- Holds the free end of a sheet guard to the end plate of a linear track, so that it cannot rattle or be pushed in.
- Datum: the line where the end plate's inner face meets the guard's underside, at the clip's middle.
- End plate: two M5 threads, 16 mm below the datum, 13 mm to either side.
- Guard: 2 mm sheet with one 5.5 mm hole, 16 mm from the plate; its M5 × 8 screw comes from above.
- Room: a buffer begins 26 mm to one side, the guard's wall 29 mm to the other.
- Load: a hand or knee leaning on the guard.
- Coolant mist; the guard comes off for service.
- 80 a year.

A small angle does the job: one leg on the plate, one under the guard. It is laser-cut from 5 mm S235 and bent, since 80 a year pay for no tool. The holes begin less than 4 mm from the bend, where bending would pull them oval, so they are drilled, and the M5 tapped, after it.

The guard's screw decides the thickness. After 2 mm of sheet, 6 mm of an M5 × 8 remains, and a 5 mm leg gives it six pitches of thread. No loose nut has to be held under the guard when it comes off.

Both legs are 26 mm long. The plate screws sit 16 mm down: the inner bend ends 10 mm down and an M5 cap head has a radius of 4.25 mm, so the head lies flat with 1.75 mm to spare. Two screws keep the clip from turning. At 48 mm wide it clears the buffer by 2 mm and the guard's wall by 5 mm.

CAD program (FreeCAD, mm):

```python
"""Guard clip. Its origin is the brief's datum, but it is drawn lying on its plate leg: x points up, z away from the end plate."""

import math

import FreeCAD as App
import Part
from FreeCAD import Vector

CLEAR = {5: 5.5, 6: 6.6, 8: 9, 10: 11, 12: 13.5}
CLIP_HOLE = 16
CLIP_SCREW_GAP = 26
CLIP_W, CLIP_LEG, CLIP_T = 48, 26, 5  # an angle that ties the guard to the end plate
RIGHT = Vector(1, 0, 0)
FAR = Vector(0, 1, 0)


def folded_section(leg, t, r, y):
    """Section of an angle in the XZ plane at y, with its bend's inner radius r."""
    bend = r + t
    mid = math.sqrt(0.5)
    inner = Part.Arc(
        Vector(-t, y, bend),
        Vector(-bend + r * mid, y, bend - r * mid),
        Vector(-bend, y, t),
    )
    outer = Part.Arc(
        Vector(-bend, y, 0),
        Vector(-bend + bend * mid, y, bend - bend * mid),
        Vector(0, y, bend),
    )
    edges = [
        Part.makeLine(Vector(-leg, y, 0), Vector(-bend, y, 0)),
        outer.toShape(),
        Part.makeLine(Vector(0, y, bend), Vector(0, y, leg)),
        Part.makeLine(Vector(0, y, leg), Vector(-t, y, leg)),
        Part.makeLine(Vector(-t, y, leg), Vector(-t, y, bend)),
        inner.toShape(),
        Part.makeLine(Vector(-bend, y, t), Vector(-leg, y, t)),
        Part.makeLine(Vector(-leg, y, t), Vector(-leg, y, 0)),
    ]
    return Part.Face(Part.Wire(edges))


clip = folded_section(CLIP_LEG, CLIP_T, CLIP_T, -CLIP_W / 2).extrude(FAR * CLIP_W)
holes = [
    Part.makeCylinder(CLEAR[5] / 2, CLIP_T, Vector(-CLIP_HOLE, b * CLIP_SCREW_GAP / 2, 0))
    for b in (-1, 1)
]
holes.append(Part.makeCylinder(5 / 2, CLIP_T, Vector(-CLIP_T, 0, CLIP_HOLE), RIGHT))
for hole in holes:
    clip = clip.cut(hole)

result = clip
Part.show(result)
```
